At the driven end of a two-lane slat conveyor for bottles, one part on each outer side carries the drive shaft. Datum: the shaft's axis, with "ahead" meaning away from the conveyor.

- The conveyor's 3 mm stainless side sheet ends 57 mm behind the axis and reaches 60 mm above it. This part is welded to its outside.
- The 25 mm shaft is fitted from ahead with its 132 mm sprockets already pinned on.
- A flange, 95 mm square, is held by four M10 screws on a 70 mm square. On one side it is a bearing, on the other a 10 kg gearmotor with up to 80 N m of reaction. No spanner reaches behind.
- The slats sweep a 70 mm radius; fingers must be kept from them at the side.
- An end cover is screwed on 95 mm ahead, with M5 at 38 mm above and 55 mm below the axis.
- Wet; 40 a year.

A shaft with its sprockets pinned on cannot be threaded through a round hole, so the plate is open at the front. A 30 mm slot runs in from the edge to 15 mm behind the axis, and the flange then holds the shaft's place.

The plate is 12 mm stainless 304, laser-cut, because it is welded to a stainless sheet and gets wet. Twelve millimetres also takes the M10 threads directly, which settles the missing spanner room, and leaves enough edge for the cover's M5 threads.

It runs from 100 mm behind the axis to 95 mm ahead, so it laps the side sheet by about 43 mm for the weld and ends where the cover sits. It reaches 80 mm down, past the slats' 70 mm sweep. Upward it rises to 75 mm, 5 mm past the slats' top; level with the side sheet, it would leave 10 mm of the turning slats open to a finger. It still passes under the end cover's top at 78 mm. The weak place is the slot: ahead of the flange about 47 mm of it stays open, and needs a cover before fingers are safe. The end cover's designer is asked for an ear on each side, 40 mm high, folded back 45 mm along the plate's outside. It laps the 30 mm slot by 5 mm above and below, and ends 2.5 mm short of the flange.

CAD program (build123d, mm):

```python
"""Slat drive cheek, drawn lying flat: the shaft's axis is z, x points ahead and y points up."""

from collections import namedtuple
from build123d import *

UP = (0, 0, 1)
RIGHT = (1, 0, 0)
LEFT = (-1, 0, 0)
BACK = (0, 1, 0)
FRONT = (0, -1, 0)
CENTRE = [(0, 0)]
CUT = Mode.SUBTRACT


def row(count, pitch, middle=0):
    return [middle + (k - (count - 1) / 2) * pitch for k in range(count)]


def corners(along, across, middle=(0, 0)):
    return [(x, y) for x in row(2, along, middle[0]) for y in row(2, across, middle[1])]


CLEAR = {4: 4.5, 5: 5.5, 6: 6.6, 8: 9, 10: 11, 12: 13.5}  # ISO 273
Flanged = namedtuple("Flanged", "bore square holes screw boss height collar")
UCF205 = Flanged(25, 95, 70, 10, 68, 27, 37)
END_COVER_SCREWS = (-55, 38)
CHEEK_T = 12
TAKE_UP = 20
CHEEK_ROOT = -100
Cheek = namedtuple("Cheek", "tip low high")
SLAT_CHEEK = Cheek(95, -80, 75)  # above and below, it hides the slats' sweep of 70


def at(x, y, z, way=UP, along=None):
    """A place whose z points the given way; seen from there its x runs to the right, unless it is named."""
    sideways = {RIGHT: BACK, LEFT: FRONT, BACK: LEFT}.get(way, RIGHT)
    return Plane((x, y, z), x_dir=along or sideways, z_dir=way).location


def pad(w, h, z0, z1, spots=CENTRE, r=0, mode=Mode.ADD):
    with BuildSketch(Plane.XY.offset(z0)) as outline:
        with Locations(*spots):
            RectangleRounded(w, h, r) if r else Rectangle(w, h)
    extrude(outline.sketch, z1 - z0, mode=mode)


def side_holes(d, face, points, depth, sink=0):
    """Holes in the face that looks the given way, countersunk at 90 degrees to the diameter sink."""
    inward = (Align.CENTER, Align.CENTER, Align.MAX)
    with Locations(*[at(*p, face) for p in points]):
        Cylinder(d / 2, depth, align=inward, mode=CUT)
        if sink:
            Cone(d / 2, sink / 2, (sink - d) / 2, align=inward, mode=CUT)


def holes(d, spots, top, depth=None, sink=0):
    """Holes from the height top down to z = 0, or to their depth."""
    side_holes(d, UP, [(x, y, top) for x, y in spots], depth or top, sink)


def long_holes(width, centres, spots, top):
    """Slots along x, from the height top down to z = 0."""
    with BuildSketch() as outline:
        with Locations(*spots):
            SlotCenterToCenter(centres, width)
    extrude(outline.sketch, top, mode=CUT)


def plate(points, thickness, r):
    with BuildSketch() as outline:
        Polygon(*points, align=None)
        fillet(outline.vertices(), r)
    extrude(outline.sketch, thickness, dir=UP)


size = SLAT_CHEEK
slotted = False

with BuildPart() as cheek:
    plate([(CHEEK_ROOT, size.low), (size.tip, size.low), (size.tip, size.high), (CHEEK_ROOT, size.high)], CHEEK_T, 6)
    pad(2 * (size.tip + 15), 30, 0, CHEEK_T, [(size.tip, 0)], r=14, mode=CUT)
    if slotted:
        long_holes(CLEAR[UCF205.screw], TAKE_UP, corners(UCF205.holes, UCF205.holes, (TAKE_UP / 2, 0)), CHEEK_T)
    else:
        holes(UCF205.screw, corners(UCF205.holes, UCF205.holes), CHEEK_T)
    if size == SLAT_CHEEK:
        side_holes(5, RIGHT, [(size.tip, v, CHEEK_T / 2) for v in END_COVER_SCREWS], 15)

result = cheek.part
```
